On each side of a cart-moving robot, one swinging arm carries a drive wheel and a front caster. Take its pivot as datum, a 36 mm steel hub tube. The wheel's axis is 118 behind and 31 above; its gearbox has a 60 mm pilot, 4.5 high, and four M8 bolts on a 75 mm square, turned 15 degrees. From the other side a wheel spigot with a 5 mm high pilot enters the same bore. The caster's stem is 184 ahead, and its mounting plate lies 77 above. The arm swings 6.5 degrees wheel-up and 4 degrees caster-up under a tray 155 above, which has ribs 344 behind and 108 ahead, and 20 mm rubber buffers 278 behind and 82 ahead. The wheel loads it with 0.55 kN, half of that sideways in turns. Steel ballast must bolt on behind the wheel. 400 a year.

All the interfaces lie in one upright plane, so the arm is a flat plate: S355, laser-cut, with the hub tube and caster mount welded on.

Thickness comes from the wheel's bore. The gearbox pilot takes 4.5 mm and the spigot's 5 mm, so 10 mm holds both with 0.5 between them, and one bored hole lines up wheel and gearbox. It also gives the two M8 ballast threads 10 mm of depth.

The side force bends the plate the weak way: 275 N × 90 mm on the 63 mm high web below the window gives 25 N m over 1,050 mm³, or 24 MPa. Twist and weight add to that, but S355 yields at 355.

The upper edge is shaped by the ends of the swing. Flats meet the buffers and squeeze them by 4.5 mm at the rear and 3 mm at the front. Then a round horn of 6 mm radius touches the tray right under a rib, so the stop is steel on a supported spot. A tail behind the wheel carries the ballast.

CAD program (build123d, mm):

```python
"""Bogie arm, drawn flat: x runs to the rear from the wheel's axis, and y up from the floor. The pivot lies at (-118, 69)."""

import math
from build123d import *

LOW = (Align.CENTER, Align.CENTER, Align.MIN)
CLEAR = {2: 2.4, 3: 3.4, 4: 4.5, 5: 5.5, 6: 6.6, 8: 9}  # clearance holes
LEAD_IN = 0.5


def ring_of(diameter, count, start=0):
    return [(diameter / 2 * math.cos(a := math.radians(start + 360 * k / count)), diameter / 2 * math.sin(a)) for k in range(count)]


SHEET = 4
TRAY_Z = 228
RIB_X = 226
WHEEL_D = 200
WHEEL_Z = WHEEL_D / 2
PIVOT_X = -118
PIVOT_Z = 69
BOGIE_SWING = (-6.5, 4)  # drive wheel up, front caster up: a 20 mm sill under them takes 5.7 and 3.2 degrees
HORNS_X, HORN_R = (RIB_X, -RIB_X), 6  # at each end of the swing a buffer is squeezed, and then a horn of the arm meets the tray right under a rib
SLEEVE_D = 36
ARM_T = 10
ARM_EYE_R = 24
BUFFER_H = 20
BUFFERS_X = (160, -200)
BUFFER_SQUEEZE = (4.5, 3)
MOTOR_TILT = 15
GEARBOX_BOLTS = 75
PILOT_D = 60
WEIGHT_END = 165
WEIGHT_BOLTS = [(130, 75), (130, 125)]
CASTER_X = 302
CASTER_HEIGHT = 146
MOUNT_T = 12
NOSE_REACH = 20


def swung(point, pivot, degrees):
    """A point (x, z) after its lever has risen about the pivot."""
    c, s, x, z = math.cos(math.radians(degrees)), math.sin(math.radians(degrees)), point[0] - pivot[0], point[1] - pivot[1]
    return pivot[0] + c * x - s * z, pivot[1] + s * x + c * z


def outline(points, radius=0):
    """A polygon; a point's third number, or else radius, rounds that corner."""
    turn = sum(a[0] * b[1] - b[0] * a[1] for a, b in zip(points, [*points[1:], points[0]]))
    with BuildSketch() as sketch:
        Polygon(*[p[:2] for p in (points if turn > 0 else points[::-1])], align=None)
        for p in points:
            if r := p[2] if len(p) > 2 else radius:
                fillet(sketch.vertices().sort_by_distance((p[0], p[1], 0))[0], r)
    return sketch.sketch


def holes(points, diameter):
    """Round holes in the open sketch."""
    with Locations(*points):
        Circle(diameter / 2, mode=Mode.SUBTRACT)


def lead_in(diameter, z0, z1, at=((0, 0),), plane=Plane.XY):
    """Chamfers both mouths of the bores that run from z0 to z1."""
    for z, turn in ((z0, 0), (z1, 180)):
        with Locations(*[plane.location * Pos(x, y, z) * Rot(turn, 0, 0) for x, y in at]):
            Cone(diameter / 2 + LEAD_IN, diameter / 2 - 0.1, LEAD_IN + 0.1, align=LOW, mode=Mode.SUBTRACT)


MOUNT_TOP_Z = CASTER_HEIGHT + MOUNT_T
GEARBOX_HOLES = ring_of(GEARBOX_BOLTS * math.sqrt(2), 4, 45)
NOSE_X = -CASTER_X - NOSE_REACH


def at_stop(k, x, below):
    """The point of the arm that stands at x, so far below the tray, at that end of the swing."""
    return swung((x, TRAY_Z - SHEET - below), (PIVOT_X, PIVOT_Z), BOGIE_SWING[k])


rear_pad, front_pad = [BUFFER_H - squeeze for squeeze in BUFFER_SQUEEZE]
tail = [(WEIGHT_END, 146, 12), (*at_stop(0, RIB_X + 10, rear_pad + 13), 6), (*at_stop(0, RIB_X + 10, rear_pad), 3), (*at_stop(0, BUFFERS_X[0] - 30, rear_pad), 40), (55, 170, 60)]
back = [(PIVOT_X + 50, 194, 40), (*at_stop(1, BUFFERS_X[1] + 30, front_pad), 40), (*at_stop(1, -RIB_X - 10, front_pad), 3)]
shape = [(NOSE_X, CASTER_HEIGHT), (-205, CASTER_HEIGHT, 25), (PIVOT_X - ARM_EYE_R - 8, PIVOT_Z - ARM_EYE_R, 30), (PIVOT_X + 40, PIVOT_Z - ARM_EYE_R, 60), (-50, 38, 60), (70, 38, 40),
         (WEIGHT_END, 55, 12), *tail, *back, (NOSE_X + 36, MOUNT_TOP_Z, 20), (NOSE_X, MOUNT_TOP_Z, 3)]
with BuildPart() as arm:
    with BuildSketch():
        add(outline(shape))
        for k, x in enumerate(HORNS_X):
            SlotCenterPoint(at_stop(k, x, 2 * HORN_R + 1), at_stop(k, x, HORN_R), 2 * HORN_R)
        add(outline([(-168, 174), (-132, 108), (-84, 108), (-84, 174)], 12), mode=Mode.SUBTRACT)
        holes([(PIVOT_X, PIVOT_Z)], SLEEVE_D + 0.2)
        holes([(0, WHEEL_Z)], PILOT_D)
        holes([swung((x, y + WHEEL_Z), (0, WHEEL_Z), -MOTOR_TILT) for x, y in GEARBOX_HOLES], CLEAR[8])
        holes(WEIGHT_BOLTS, 8)
    extrude(amount=ARM_T)
    lead_in(PILOT_D, 0, ARM_T, [(0, WHEEL_Z)])

result = arm.part
```
